Design a single-use black tray of 384 sample wells for fluorescence read from above; 1,000,000 a year.

Datum: foot plane and footprint centre. Footprint 127.76 x 85.48 mm, flange 6.10 high, overall height 14.10 to 14.60. Wells: 24 x 16, centred, 4.5 pitch, at least 100 µL each, undersides at least 1 mm above the foot. A lid covers the top 6.5 mm, which must measure 122.5 to 124.5 by 80.5 to 82.3. Foil seals the well rims, at most 0.76 above their surroundings. Trays stack without wedging or touching that foil, and also fit over tops up to 124.5 x 82.3. Mark the back left corner, A1.

Worst load: a 2,000 g spin, standing on the foot, 80 µL in every well, 1.5 times strength in hand. Empty mass 85 g at most. Contents: water, 70% ethanol; -20 to 50 °C. The shop's tool opens straight and feeds at the centre, leaving a stub to be cut off.

The spin decides the structure: 74 g of tray and 31 g of liquid weigh 2,060 N at 2,000 g, and all of it must reach the foot.

I injection mould the tray in polystyrene with carbon black, which is stiff and shrinks only about 0.5%. Square wells, 3.63 mm at the mouth, 2.67 at the floor and 11.56 deep, hold 112 µL and release at 2.4° a side. Their solid dividing walls form one block with a 1 mm floor.

A rib at each end of every wall, 76 in all, ties the block to the 1.2 mm skirt and deck. The ribs end 1 mm above the foot and land on the lip of the tray below, which keeps its foil 0.66 mm clear. The flange wall is 1.5 mm, so its inside passes over the largest top.

The rims stand 0.5 mm proud for the foil. A 6.4 mm chamfer marks A1. A shallow dish under the middle crossing sinks the stub's scar. Strength in the spin is to be tested.

CAD program (build123d, mm):

```python
"""Plate."""

from math import atan, degrees, radians, sin, tan
from build123d import *

LENGTH, WIDTH, CORNER_R = 127.76, 85.48, 3.18
FLANGE_H, FLANGE_DRAFT, FLANGE_EDGE_R = 6.1, 2, 0.8
FLANGE_WALL = 1.5  # its inside goes over the largest SBS top, 124.5 x 82.3, and locates a stack
HEIGHT = 14.22
BODY_L, BODY_W, BODY_CORNER_R = 123.8, 81.6, 1.5
BODY_DRAFT, ROOT_R, DECK_ROOT_R, A1_CHAMFER = 1, 0.3, 0.2, 6.4
LIP_W, LIP_EDGE_R = 1, 0.3  # raised edge of the deck, level with the well rims; a stacked plate stands on it
WALL, INSIDE_R = 1.2, 0.4
COLUMNS, ROWS, PITCH = 24, 16, 4.5
MOUTH, WELL_CORNER_R = 3.63, 0.6
WELL_FLOOR, WELL_DEPTH = 2.67, 11.56  # flat floor, 112 microlitres
WELL_FLOOR_BLEND = 0.2
FLOOR_T = 1
RIM_W, RIM_H, RIM_DRAFT = 0.8, 0.5, 5  # raised land that takes the sealing foil
DIMPLE_AT, DIMPLE_L, DIMPLE_W, DIMPLE_ANGLE, DIMPLE_DEPTH = (59.5, -37), 2.2, 1.1, 45, 0.2
SEAM_SPAN, SEAM_W, SEAM_H = 36, 0.2, 0.05  # joint lines of a logo insert, cut into the stripper plate
BLOCK_WALL, BLOCK_DRAFT = 1, 2  # solid dividing walls on one flat floor, packed from the sprue in its middle
RIB_T, RIB_DRAFT, RIB_ROOT_R = 0.9, 0.5, 0.5  # a rib at each end of every dividing wall bears the spin
STACK_DEPTH = 1  # the ribs end this far above the foot, on the lip of the plate below
RELIEF_L, RELIEF_W, RELIEF_SLOPE, RELIEF_R = 114, 77.5, 45, 1.5  # inside this the ribs end level with the well block
GATE_RECESS_D, GATE_RECESS_DEPTH = 7, 0.2  # sinks the sprue's scar, under the middle crossing
GATE_RECESS_DRAFT, GATE_RECESS_R = 75, 4  # a gentle dish, as this face is stretched in a spin
DECK_Z = HEIGHT - RIM_H
LEDGE_Z, CEILING_Z = FLANGE_H - WALL, DECK_Z - WALL
FLOOR_Z = HEIGHT - WELL_DEPTH - FLOOR_T
WELL_DRAFT = degrees(atan((MOUTH - WELL_FLOOR) / 2 / WELL_DEPTH))
GRID_L, GRID_W = (COLUMNS - 1) * PITCH + MOUTH, (ROWS - 1) * PITCH + MOUTH
DECK_INSET = (HEIGHT - FLANGE_H) * tan(radians(BODY_DRAFT)) + LIP_W


def tapered_block(length, width, depth, angle, corner_r=0):
    """A block that hangs from z = 0 and narrows downward: a well, the well block or a rib. With a negative angle it widens: the relief."""
    with BuildPart() as block:
        Box(length, width, depth, align=(Align.CENTER, Align.CENTER, Align.MAX))
        draft(block.faces().filter_by(Axis.Z, reverse=True), Plane.XY, -angle)
        if corner_r:
            fillet(block.edges().filter_by(Plane.XY, reverse=True), corner_r)
    return block.part


def body_outline(inset, corner_r):
    """The skirt's outline, chamfered at A1, drawn in by inset all round."""
    with BuildSketch() as outline:
        Rectangle(BODY_L, BODY_W)
        chamfer(outline.vertices().group_by(Axis.X)[0].sort_by(Axis.Y)[-1], A1_CHAMFER)
        if inset:
            offset(amount=-inset, kind=Kind.INTERSECTION)
        fillet(outline.vertices(), corner_r)
    return outline.sketch


def well():
    """The room in one well, hanging from its mouth at z = 0."""
    with BuildPart() as room:
        add(tapered_block(MOUTH, MOUTH, WELL_DEPTH, WELL_DRAFT, WELL_CORNER_R))
        chamfer(room.edges().group_by(Axis.Z)[0], WELL_FLOOR_BLEND)
    return room.part


def flange_opening(depth):
    """The room inside the flange, from the foot up."""
    with BuildPart() as room:
        with BuildSketch():
            RectangleRounded(LENGTH - 2 * FLANGE_WALL, WIDTH - 2 * FLANGE_WALL, CORNER_R - FLANGE_WALL)
        extrude(amount=depth, taper=FLANGE_DRAFT)
    return room.part


def channel(inside_r=0):
    """The room between the skirt and the well block, without ribs."""
    well_block = tapered_block(GRID_L + 2 * BLOCK_WALL, GRID_W + 2 * BLOCK_WALL, CEILING_Z, BLOCK_DRAFT, WELL_CORNER_R + BLOCK_WALL)
    with BuildPart() as room:
        add(flange_opening(LEDGE_Z))
        if inside_r:
            fillet(room.edges().group_by(Axis.Z)[-1], inside_r)
        with BuildSketch(Plane.XY.offset(LEDGE_Z)):
            add(body_outline(WALL, 2 * INSIDE_R))
        extrude(amount=CEILING_Z - LEDGE_Z, taper=BODY_DRAFT)
        with Locations((0, 0, CEILING_Z)):
            add(well_block, mode=Mode.SUBTRACT)
        if inside_r:
            fillet(room.edges().group_by(Axis.Z)[-1], inside_r)
    return room.part


def underside():
    """The room under the plate: the ribbed channel, the stacking seat and the clearance under the wells."""
    cross_rib = tapered_block(RIB_T, WIDTH, CEILING_Z, RIB_DRAFT)
    long_rib = tapered_block(LENGTH, RIB_T, CEILING_Z, RIB_DRAFT)
    with BuildPart() as relief:
        add(tapered_block(RELIEF_L, RELIEF_W, FLOOR_Z - STACK_DEPTH, -RELIEF_SLOPE))
        fillet(relief.edges().group_by(Axis.Z)[-1], RELIEF_R)
    with BuildPart() as recess:
        with BuildSketch():
            Circle(GATE_RECESS_D / 2)
        extrude(amount=GATE_RECESS_DEPTH, taper=GATE_RECESS_DRAFT)
        fillet(recess.edges().group_by(Axis.Z)[-1], GATE_RECESS_R)
    with BuildPart() as room:
        # Ribs, in line with the dividing walls, rounded into block, deck, skirt and flange
        add(channel())
        with Locations((0, 0, CEILING_Z)):
            with GridLocations(PITCH, 0, COLUMNS - 1, 1):
                add(cross_rib, mode=Mode.SUBTRACT)
            with GridLocations(0, PITCH, 1, ROWS - 1):
                add(long_rib, mode=Mode.SUBTRACT)
        flanks = room.faces().filter_by(lambda face: abs(face.normal_at().Z - sin(radians(RIB_DRAFT))) < 1e-6)
        fillet(flanks.edges().filter_by(lambda edge: edge.center().Z > STACK_DEPTH), RIB_ROOT_R)

        # Radii under the deck and the ledge
        add(channel(INSIDE_R), mode=Mode.INTERSECT)

        # Stacking seat under the ribs; clearance and gate recess under the well block
        add(flange_opening(STACK_DEPTH))
        with Locations((0, 0, FLOOR_Z)):
            add([relief.part, recess.part])
    return room.part


def outside():
    """The plate's outer form, still solid."""
    with BuildPart() as plate:
        # Flange
        with BuildSketch():
            RectangleRounded(LENGTH, WIDTH, CORNER_R)
        extrude(amount=FLANGE_H, taper=FLANGE_DRAFT)
        fillet(plate.edges().group_by(Axis.Z)[-1], FLANGE_EDGE_R)

        # Skirt, and the deck sunk inside its lip
        with BuildSketch(Plane.XY.offset(FLANGE_H)):
            add(body_outline(0, BODY_CORNER_R))
        extrude(amount=HEIGHT - FLANGE_H, taper=BODY_DRAFT)
        ledge = plate.faces().filter_by(Plane.XY).sort_by(Axis.Z)[1]
        fillet(ledge.inner_wires()[0].edges(), ROOT_R)
        with BuildSketch(Plane.XY.offset(HEIGHT)):
            add(body_outline(DECK_INSET, BODY_CORNER_R - LIP_W))
        extrude(amount=-RIM_H, taper=RIM_DRAFT, mode=Mode.SUBTRACT)
        fillet(plate.edges().group_by(Axis.Z)[-1], LIP_EDGE_R)

        # Raised rim of the grid; rim and lip blend into the deck
        with BuildSketch(Plane.XY.offset(DECK_Z)):
            RectangleRounded(GRID_L + 2 * RIM_W, GRID_W + 2 * RIM_W, WELL_CORNER_R + RIM_W)
        extrude(amount=RIM_H, taper=RIM_DRAFT)
        deck = plate.faces().filter_by(Plane.XY).sort_by(Axis.Z)[2]
        fillet(deck.edges(), DECK_ROOT_R)

        # Seams across the right border, and the oval dimple by well P24
        with BuildSketch(Plane.XY.offset(DECK_Z)):
            with Locations((GRID_L / 2, -SEAM_SPAN / 2), (GRID_L / 2, SEAM_SPAN / 2)):
                Rectangle((BODY_L - GRID_L) / 2 - DECK_INSET, SEAM_W, align=(Align.MIN, Align.CENTER))
        extrude(amount=SEAM_H)
        with BuildSketch(Plane.XY.offset(DECK_Z)):
            with Locations(DIMPLE_AT):
                Ellipse(DIMPLE_L / 2, DIMPLE_W / 2, rotation=DIMPLE_ANGLE)
        extrude(amount=-DIMPLE_DEPTH, mode=Mode.SUBTRACT)
    return plate.part


one_well = well()
with BuildPart() as plate:
    add(outside())
    add(underside(), mode=Mode.SUBTRACT)
    with Locations((0, 0, HEIGHT)), GridLocations(PITCH, PITCH, COLUMNS, ROWS):
        add(one_well, mode=Mode.SUBTRACT)

result = plate.part
```
